The axle carries a drive wheel of a floor-cleaning robot and turns it with up to 0.5 N·m; at worst the wheel bears 110 N. Measured outward from the inner face of the inner bush, that bush (4 mm bore) lies at 0 to 4 mm, with 1.8 mm of free depth behind it. A plastic gear lies at 4.4 to 11.5 mm, with a bore of 5.93 mm, 4.74 mm across two flats, and a 7.9 mm recess in its last 0.9 mm; the outer bush (6 mm bore) lies at 12 to 18 mm, and the wheel's bore, 6.04 mm and 4.88 mm across flats, at 20.2 to 26.2 mm, where a 2 mm wall closes it and an M3 x 8 screw through that wall clamps the wheel endwise. The axle must stay in if the wheel is pulled, on floors that may be damp; 200,000 are needed a year.

Damp floors and quick turning point to stainless steel 303. The axle is turned from bar, and the flats are milled.

Diameters are 3.96 and 5.96 mm, which leaves 0.04 mm in each bush. With the 110 N at the wheel's middle, 8.2 mm from the middle of the outer bush, bending is 902 N·mm, or 43 MPa on this section.

Both pairs of flats are 4.8 mm apart: a press fit in the gear and a sliding one in the wheel.

A collar of 7.5 mm diameter and 1.2 mm width sits partly in the gear's recess, 0.2 mm short of the outer bush. If the wheel is pulled, the collar meets the bush. Inward, the step at the end of the thin journal meets the inner bush. No clip is needed.

The axle is 27.5 mm long and ends flush with the wheel's bore. Its M3 thread is 8 mm deep.

The part in CadQuery (millimetres):

```python
"""Axle. z runs outward from its inner end, which lies 1.3 mm inward of the inner bush's inner face."""

import cadquery as cq

SIDES = (1, -1)  # the two flats of a pair, at +y and -y
AXLE_D = 6
JOURNAL_D = 4
AXLE_UNDER = 0.04
AXLE_FLAT = 2.4
AXLE_THREAD = 8
AXLE_STEPS = (5.5, 11.9, 21.5, 27.5)  # ends of the journal, gear seat and bush seat, and the whole length
AXLE_COLLAR = (7.5, 1.2)  # between gear and outer bush, where it keeps the axle in


def lathe(*corners):
    """Revolves a section (r, z) about an upright axis."""
    return cq.Workplane("YZ").polyline(corners).close().revolve(360, (0, 0, 0), (0, 1, 0))


journal, gear_seat, bush_seat, length = AXLE_STEPS
r, rj, thread = (AXLE_D - AXLE_UNDER) / 2, (JOURNAL_D - AXLE_UNDER) / 2, length - AXLE_THREAD
collar_r, collar_end = AXLE_COLLAR[0] / 2, gear_seat + AXLE_COLLAR[1]
collar = [(r, gear_seat), (collar_r, gear_seat), (collar_r, collar_end), (r, collar_end)]

axle = lathe((0, 0), (rj - 0.3, 0), (rj, 0.3), (rj, journal), (r - 0.3, journal), (r, journal + 0.3), *collar, (r, length - 0.3), (r - 0.3, length), (0, length))
for start, end in ((0, gear_seat), (bush_seat, length)):
    flats = (
        cq.Workplane("XY", origin=(0, 0, start))
        .pushPoints([(0, s * (AXLE_FLAT + collar_r) / 2) for s in SIDES])
        .rect(2 * r, collar_r - AXLE_FLAT)
        .extrude(end - start)
    )
    axle = axle.cut(flats)
axle = axle.cut(lathe((0, length), (1.5, length), (1.5, thread), (1.25, thread), (1.25, thread - 2), (0, thread - 2.75)))  # M3

result = axle
```
